Cables and an air hose rise through the middle of a robot's turning joint, twisting by up to 185° each way, and this piece keeps them apart from the grease and from a gear sleeve that spins round them at up to 840 rpm. It is carried by the underside of the reducer's output, which has a 100.1 mm bore and four M6 threads on a 122 mm circle; measured upward from that face, the spinning sleeve has a 108 mm bore, and a 100 × 120 × 12 mm lip seal sits from 172 to 184 mm in a housing that turns together with the output. It goes in from below, after the seal, and 1,500 are made a year.

One turned piece does both jobs: a flange that closes the bottom and a tube that reaches through the seal. It is turned from thick S355 tube and blackened.

The seal and the reducer's bore fix the outside at 100 mm. That leaves 4 mm all round inside the spinning sleeve. A 5 mm wall gives the cables a 90 mm bore.

The tube stands 195 mm above the joint face, 11 mm past the seal. Tube and seal turn together, so the lip doesn't rub and the surface needs no hardening.

The end is a cone 2.5 mm deep and 6 mm long, about 23° to the axis, because the tube is pushed blind through the lip. It meets the lip from its open side, where a 2 mm chamfer at 45° could fold or cut it unseen, and grease would then reach the cables. The cone's edge toward the 100 mm surface is rounded to a 2 mm radius, and that surface ends 4.6 mm past the seal. The bore's ends are chamfered too, so the twisting cables meet no sharp edge: by 2 mm at the bottom, and by 1 mm at the top, which leaves a 1.5 mm rim beside the cone. The flange is 140 mm across and 8 mm thick, with four 6.6 mm holes. Its joint has no O-ring, so anaerobic sealant on the face keeps the grease in.

The part in FreeCAD (millimetres):

```python
"""Guard tube. The flange's lower face is at z = 0, and its joint face, from which the brief measures, at z = 8."""

import math
import FreeCAD as App
import Part
from FreeCAD import Vector


def polar(radius, angle):
    return radius * math.cos(math.radians(angle)), radius * math.sin(math.radians(angle))


def bolt_circle(d, count, start=0):
    return [polar(d / 2, start + 360 * k / count) for k in range(count)]


SEAL_LEAD_IN = (2.5, 6)  # the cone that opens the seal's lip, deep and long
CLEARANCE = {4: 4.5, 5: 5.5, 6: 6.6, 8: 9, 10: 11, 12: 13.5, 16: 17.5, 20: 22}
GUARD_TUBE = [(140, 8), (100, 203)], [(90, 203)]
GUARD_BOLTS = bolt_circle(122, 4, 45)
GUARD_LEAD_IN = 2

# The half section, in (radius, height)
(flange_d, joint), (tube_d, top) = GUARD_TUBE[0]
bore_d = GUARD_TUBE[1][0][0]
flange_r, tube_r, bore_r = flange_d / 2, tube_d / 2, bore_d / 2
deep, long = SEAL_LEAD_IN

# rounds the cone's edge toward the seal's surface
radius = 2
slope = math.atan2(deep, long)
centre = Vector(tube_r - radius, 0, top - long - radius * math.tan(slope / 2))
start, middle, end = [
    centre + Vector(radius * math.cos(a), 0, radius * math.sin(a)) for a in (0, slope / 2, slope)
]
rounding = Part.Arc(start, middle, end).toShape()

section = Part.makePolygon([
    end,
    Vector(tube_r - deep, 0, top),
    Vector(bore_r + 1, 0, top),  # the bore's upper chamfer is smaller, and leaves a rim beside the cone
    Vector(bore_r, 0, top - 1),
    Vector(bore_r, 0, GUARD_LEAD_IN),
    Vector(bore_r + GUARD_LEAD_IN, 0, 0),
    Vector(flange_r - GUARD_LEAD_IN, 0, 0),
    Vector(flange_r, 0, GUARD_LEAD_IN),
    Vector(flange_r, 0, joint - GUARD_LEAD_IN),
    Vector(flange_r - GUARD_LEAD_IN, 0, joint),
    Vector(tube_r, 0, joint),
    start,
])
profile = Part.Face(Part.Wire(section.Edges + [rounding]))
tube = profile.revolve(Vector(0, 0, 0), Vector(0, 0, 1), 360)

for x, y in GUARD_BOLTS:
    tube = tube.cut(Part.makeCylinder(CLEARANCE[6] / 2, joint + 2, Vector(x, y, -1)))

result = tube
Part.show(result)
```
